Column of a small pan and tilt head, between its foot and the fixed hub of the pan axis. Heights count from the foot.

- The hub's flange rests on the column 50.8 mm up.
- A 33.9 mm square plug enters each end by 6.35 mm. Each plug has two 6-32 threads per side, 3.175 mm from the column's end and 8.9 mm either side of the middle.
- Two servo leads come down the centre. Staff must reach in from the front to join a coupling of 25 × 10 × 5 mm and lay it on the lower plug.
- A 2.5 mm cable tie holds both leads, together 7 mm wide, to the back wall, 18 mm up and 2.5 mm off centre.
- The back wall also offers four 3 mm holes for a socket plate, 22 mm apart across and 25.4 mm in height.
- Loads: 4.9 N m of twist, 36 N, 5 N m of tipping.
- Yearly need: 500.

Square 6061-T6 tube already has the shape: 38.1 mm outside with a 2 mm wall takes the plugs with 0.1 mm a side. It is sawn, faced to 50.8 mm, then milled and drilled from each side and anodised black.

The front window is 28.6 mm wide and 38.1 mm high. It runs exactly from one plug to the other, so hands get all the height there is, and the coupling slides in level with the floor. The window makes the column an open section. At 4.9 N m its shear stress is 4900 × 2 / 309 = 32 MPa, low for this alloy.

Sixteen 3.7 mm holes take the plugs' screws. Those at the front keep 1.3 mm of metal to the window and to the tube's end. In the back wall, two 3 mm holes 8.6 mm apart take the tie, and four more take the socket plate. The tie sits between those four and its head stands 3.5 mm out from the wall, so the plate can't lie flat there. It goes on four 4 mm spacers, which clear the head by 0.5 mm once the tie's tail is cut flush. They are ordered with the plate, and its screws are 4 mm longer to suit.

CAD program (CadQuery, mm):

```python
"""Pedestal."""

import cadquery as cq

IN = 25.4
CLEAR_D = 3.7
FOOT_T = 4
WALL = 2.0
TUBE_W = 1.5 * IN
TUBE_R = 0.4
POST_H = 2 * IN
END_HOLE = IN / 8  # from a tube's end to its screw holes
POST_SCREW = 8.9  # from the middle of a face
POST_WINDOW_W, POST_WINDOW_H, WINDOW_R = 1.125 * IN, 1.5 * IN, 3.2
JACK_HOLE_D, JACK_HOLE_X, JACK_HOLE_Z = 3.0, 11, IN / 2
TIE_X, TIE_Z, TIE_HOLES = 2.5, 22, 8.6  # a cable tie holds both leads to the back wall


def post_window():
    return (
        cq.Workplane("XZ", origin=(0, -TUBE_W / 2, POST_H / 2))
        .rect(POST_WINDOW_W, POST_WINDOW_H)
        .extrude(-WALL)
        .edges("|Y")
        .fillet(WINDOW_R)
    )


def screw_holes(plane):
    """Screw holes at both ends of the post, through two opposite walls."""
    return (
        cq.Workplane(plane, origin=(0, 0, POST_H / 2))
        .rarray(2 * POST_SCREW, POST_H - 2 * END_HOLE, 2, 2)
        .circle(CLEAR_D / 2)
        .extrude(TUBE_W, both=True)
    )


def jack_places():
    """Holes for a socket plate in the pedestal's back wall. It stands on 4 mm spacers, clear of the cable tie's head."""
    return [(x * JACK_HOLE_X, POST_H / 2 + z * JACK_HOLE_Z) for x in (-1, 1) for z in (-1, 1)]


def tie_places():
    return [(TIE_X + x * TIE_HOLES / 2, TIE_Z - FOOT_T) for x in (-1, 1)]


back_holes = (
    cq.Workplane("XZ", origin=(0, TUBE_W / 2, 0))
    .pushPoints(jack_places() + tie_places())
    .circle(JACK_HOLE_D / 2)
    .extrude(WALL)
)

post = (
    cq.Workplane("XY")
    .rect(TUBE_W, TUBE_W)
    .extrude(POST_H)
    .edges("|Z")
    .fillet(TUBE_R)
    .cut(cq.Workplane("XY").rect(TUBE_W - 2 * WALL, TUBE_W - 2 * WALL).extrude(POST_H))
    .cut(post_window())
    .cut(screw_holes("XZ"))
    .cut(screw_holes("YZ"))
    .cut(back_holes)
)

result = post
```
